- One stub carries each rear wheel of a 23 kg pressure washer; the wheel turns on it.
- All distances are from the machine's middle plane, outward.
- The housing holds it in 12.1 mm holes through two plastic walls, at 84 to 87 mm and 101.6 to 106.4 mm.
- The wheel's hub runs from 107 to 146 mm. Its bore is 12.2 mm at the narrowest and 12.5 mm at the outer mouth. The tyre's middle is at 135 mm.
- Beyond the hub a cap leaves room 23 mm across and 13 mm long. Inboard it is free down to 70 mm.
- Worst load: the machine dropped off a kerb onto one wheel, 680 N.
- It goes in from outside and must not work out.
- Wet, with road dirt. 120,000 a year.

The load hangs outside both walls, so bending decides. At the outer wall's face the moment is 680 N x 28.6 mm = 19.4 N m. On a 12 mm shank that makes 115 MPa, about half of what a headed low-carbon steel yields at. The holes suit that diameter, so it stays.

At this number I cold head the part from C10C wire in one blow and zinc plate it. That calls for a plain shank and a modest head, here 22 mm across and 4 mm high. The head overlaps the hub's 12.5 mm mouth, stands 0.3 mm clear of the hub and fits under the cap.

The shank is 69.5 mm long and passes both walls. Near its end a rolled groove, 10 mm in diameter and 1.25 mm wide, takes a snap clip, which bears on a washer behind the inner wall. The groove lies beyond the last support, where there is no bending. The tip is chamfered to find the holes.

The model, in CadQuery:

```python
"""Axle. z runs outward from the underside of the head, which is 146.3 mm from the machine's middle plane."""

import cadquery as cq

AXLE_D = 12
AXLE = [(0, -69.5), (11, -69.5), (AXLE_D, -69), (AXLE_D, 0), (22, 0), (22, 2.5), (19, 4), (0, 4)]
AXLE_GROOVE = (10, -66.5, 1.25)


def turn(outline):
    """Revolves a half section of (diameter, z) points about z."""
    return (
        cq.Workplane("XZ")
        .polyline([(d / 2, z) for d, z in outline])
        .close()
        .revolve(360, (0, 0, 0), (0, 1, 0))
    )


def groove(d, z, width):
    return turn([(d, z), (d + 14, z), (d + 14, z + width), (d, z + width)])


result = turn(AXLE).cut(groove(*AXLE_GROOVE))
```
